- Magnetises one stator pole of a stepper motor. Four coils in series make a phase.
- Needed: about 100 ampere-turns at 9.5 A, and no more than 0.12 ohm for the four in series.
- Datum: the motor's axis, and the middle of the stack's length.
- It sits on an insulated pole 11.1 mm wide and 34.2 mm long, whose long end edges are rounded to 1.5 mm.
- Radial room from 27.6 to 35.7 mm. The next coil lies 45 degrees on, and the two share the slot equally.
- The end turns must stay within 23 mm of the middle.
- Both wire ends leave at the rear and pass a circuit board that lies between 25.5 and 27.1 mm from the middle, where they are soldered.
- Eight a motor, 40,000 a year. The winding may run near 100 °C.

At 9.5 A, 100 ampere-turns take 10.5 turns. The coil has 11, which give 104.5. The last one runs down one flank of the pole, over the front and up the other flank. Start and finish thus come out on opposite flanks, both at the rear, so their solder joints lie well apart.

The wire is 1.06 mm enamelled copper, wound directly on the pole. One coil takes 1.11 m, or 0.0172 × 1.11 / 0.882 = 0.0216 ohm. Four make 0.087 ohm at 20 °C. Wire of 0.8 mm would give 0.15 ohm and miss the limit even cold.

Near 100 °C copper has 1.31 times the resistance, so the four coils reach 0.114 ohm, within the limit. Wire of 1 mm would have 0.096 ohm cold but 0.126 ohm hot, and miss the limit by 0.006 ohm. Grade 1 enamel brings the wire to 1.12 mm at most. The pitch of 1.2 mm leaves room for that, also where the wire climbs to the next layer.

The turns lie in four layers of 4, 3, 2 and 2. They fill radii from about 29.6 to 35.6 mm, and the narrowing layers keep clear of the next coil. In each corner the wire moves on by a quarter of the pitch, so no single crossing builds up a lump. The end turns reach 21.9 mm from the middle. Both leads run straight on to 27.9 mm, 0.8 mm past the board, for soldering.

The board's holes have to follow the leads. Its designer is asked to put the start's hole 35 mm out along the pole and 6.15 mm beside its middle line, and the finish's hole 33.2 mm out and 9.75 mm to the other side. That moves them by 0.05 and 0.38 mm; their 1.3 mm still passes the wire.

The model, in build123d:

```python
"""Coil."""

import math
from build123d import *

SHEET_T, STATOR_SHEETS = 0.5, 62
POLE_W = 8.5
STACK_L = STATOR_SHEETS * SHEET_T
LINER_T = 1.2
LINER_PLAY = 0.1
CAP_T, CAP_R = 1.6, 1.5  # rounded cap over each pole's end
POST_FOOT_H = 10  # the ring board lies 3.6 above the coils, and its sockets' tails end 1.7 above them
WIRE_D, ENAMEL, WIRE_PITCH, FIRST_ROW = 1.06, 0.03, 1.2, 35  # enamelled wire, grade 1
LAYER_TURNS = (4, 3, 2, 1)  # and a last one, down one flank and up the other to the far lead: 1.11 m, 0.022 ohm a coil at 20 °C
LINED = LINER_PLAY + LINER_T
BOARD_T = 1.6


def polar(radius, angle):
    return radius * math.cos(math.radians(angle)), radius * math.sin(math.radians(angle))


def coil_corners():
    """The wire's way round the pole on x, as (x, y, z, bend radius), with z = 0 in the middle of the stack. In each corner it moves on by a quarter pitch, to x."""
    flank, end, lead = POLE_W / 2 + LINED + WIRE_PITCH / 2, STACK_L / 2 + CAP_T + WIRE_PITCH / 2, STACK_L / 2 + POST_FOOT_H + BOARD_T + 0.8
    row, corners = FIRST_ROW, [(FIRST_ROW, flank, lead, 0)]
    for layer, turns in enumerate(LAYER_TURNS):
        step, over = WIRE_PITCH / 4 * (-1) ** (layer + 1), layer * WIRE_PITCH
        y, z, radius = flank + over, end + over, CAP_R + WIRE_PITCH / 2 + over
        for turn in range(turns):
            climb = WIRE_PITCH if turn == turns - 1 and layer < len(LAYER_TURNS) - 1 else 0
            corners += [(row + step, y, -z, radius), (row + 2 * step, -y, -z, radius), (row + 3 * step, -y, z, radius), (row + 4 * step, y + climb, z, radius + climb)]
            row += 4 * step
    return corners + [(row + step, y, -z, radius), (row + 2 * step, -y, -z, radius), (row + 2 * step, -y, lead, 0)]


corners = coil_corners()
with BuildPart() as coil:
    with BuildLine():
        reached = Vector(corners[0][:3])
        for before, (x, y, z, radius), after in zip(corners, corners[1:], corners[2:]):
            way_in, way_out = Vector(0, y - before[1], z - before[2]).normalized(), Vector(0, after[1] - y, after[2] - z).normalized()
            centre = Vector(before[0], y, z) + (way_out - way_in) * radius
            bend = [centre + way_in * polar(radius, a)[1] - way_out * polar(radius, a)[0] + Vector((x - before[0]) * a / 90, 0, 0) for a in range(0, 91, 15)]
            Line(reached, bend[0])
            reached = Spline(*bend, tangents=(way_in, way_out), tangent_scalars=(1, 1)) @ 1
        Line(reached, corners[-1][:3])
    with BuildSketch(Plane(corners[0][:3])):
        Circle(WIRE_D / 2 + ENAMEL)
    sweep()

result = coil.part
```
